The left elevon of a small drone is soft foam. A servo drives it through a paddle whose two jaws grip its inner end. This part takes the paddle's load into the foam.

Datum: the hinge line at the wing joint; u outboard along the hinge, v aft, w up, in mm.
- The elevon's rounded inner edge passes (u, v) = (2, -2), (5.5, 12), (12, 26), (28, 47), (49, 63) and (72, 70).
- Its top lies at w = 4.2 - 0.082v, its underside at w = -8.8 + 0.062v. The foam can be recessed to suit.
- The jaws reach out to u = 27 and lie between v = 3 and 21. They will be fitted to this part.
- The elevon swings 25° each way. Below the hinge, the wing's rear face is about 1.2 mm ahead of the hinge line.
- The servo stalls at 0.25 N m.

5,000 a year.

Stall torque acts on the jaws about 15 mm behind the hinge, so they press with 250 / 15 = 17 N. Foam would dent under the jaws' edges. I wrap the elevon's inner edge in a channel of 1.1 mm PA6: two flanges joined by a wall that follows the rounded edge. PA6 is tough and slides well in the paddle, and the curved channel is a simple injection moulding.

Under the jaws the flanges widen to a pad that reaches u = 27 both above and below, and narrows aft of v = 9. The lower pad, the smaller, has about 190 mm², so the foam sees less than 0.1 MPa. Further aft only a 7 mm band is left, which follows the edge almost to the trailing edge and saves weight.

The upper flange starts at v = 3.5 and the lower one at v = 9. If the lower one also started at 3.5, its corner would pass the wing with only 0.3 mm at full downward throw.

The part in build123d (millimetres):

```python
"""Left stiffener."""

import math
from functools import cache
from build123d import *

def outline(*runs):
    """A closed outline: a list of points is a smooth curve, a single point a corner."""
    runs = [r if isinstance(r, list) else [r] for r in runs]
    curves = [Edge.make_spline([Vector(p) for p in r]) for r in runs if len(r) > 1]
    lines = [Edge.make_line(a[-1], b[0]) for a, b in zip(runs, (*runs[1:], runs[0])) if a[-1] != b[0]]
    return Face(Wire(curves + lines))


def prism(face, low, high, at=Plane.XY):
    return Solid.extrude(at * face.moved(Pos(0, 0, low)), at.z_dir * (high - low))


def across(points, x0, x1, at=Plane.XY):
    """A side profile (y, z) drawn along x."""
    return at * Solid.extrude(Face(Wire.make_polygon([(x0, y, z) for y, z in points])), (x1 - x0, 0, 0))


def beside(points, gap):
    """The run of points moved to its left by gap."""
    ways = [Vector(b) - Vector(a) for a, b in zip([points[0], *points[:-1]], [*points[1:], points[-1]])]
    return [(x - gap * w.Y / w.length, y + gap * w.X / w.length) for (x, y), w in zip(points, ways)]


ELEVON_ROOT = [(2, -2), (5.5, 12), (12, 26), (28, 47), (49, 63), (72, 70)]  # u, v
WEDGE_TOP, WEDGE_UNDER = (4.2, -0.082), (-8.8, 0.062)  # the elevon's faces under its stiffener: w at the hinge, slope
STIFFENER_WALL, STIFFENER_WIDE = 1.1, 7
JAW_U, JAW_V = 27, (3.5, 9, 21)  # the paddle's reach; where its upper and lower jaw begin, and where they end


def wedge(grow, flare=0.0):
    """The elevon's root as a wedge, grown on both faces; flare opens it along the hinge."""
    (top, fall), (under, rise), ends = WEDGE_TOP, WEDGE_UNDER, []
    for u in (-20, 90):
        out = grow + (u - ELEVON_ROOT[1][0]) * math.tan(math.radians(flare))
        ends.append(Wire.make_polygon([(u, v, top + fall * v + out) for v in (-10, 80)] + [(u, v, under + rise * v - out) for v in (80, -10)]))
    return Solid.make_loft(ends, ruled=True)


def elevon_root(gap):
    """All that lies outboard of the elevon's rounded root, moved inboard by gap."""
    edge = beside(ELEVON_ROOT, gap)
    return prism(outline(edge, (edge[-1][0] + 30, edge[-1][1] + 5), (480, 120), (480, edge[0][1])), -30, 30)


def stiffener_edge():
    """The outboard edge of the stiffener's flanges: a pad under the paddle, then a narrow band."""
    band = beside(ELEVON_ROOT, -STIFFENER_WIDE)[2:]
    return (JAW_U, -5), (JAW_U, JAW_V[1]), band, (band[-1][0] - 4, 90)


def stiffener_band():
    return prism(outline((-10, -5), *stiffener_edge(), (-10, 90)), -30, 30)


def stiffener_front():
    """What lies ahead of the stiffener; its lower flange begins further aft, clear of the wing."""
    return across([(-60, 40), (JAW_V[0], 40), (JAW_V[0], 0), (JAW_V[1], 0), (JAW_V[1], -40), (-60, -40)], -80, 160)


@cache
def make_left_stiffener():
    """A channel round the elevon's root that takes the paddle's load; built on the hinge's axes."""
    with BuildPart() as stiffener:
        add(wedge(STIFFENER_WALL))
        add(elevon_root(STIFFENER_WALL), mode=Mode.INTERSECT)
        add(stiffener_band(), mode=Mode.INTERSECT)
        add(wedge(0) & elevon_root(0), mode=Mode.SUBTRACT)
        add(stiffener_front(), mode=Mode.SUBTRACT)
    return stiffener.part


result = make_left_stiffener()
```
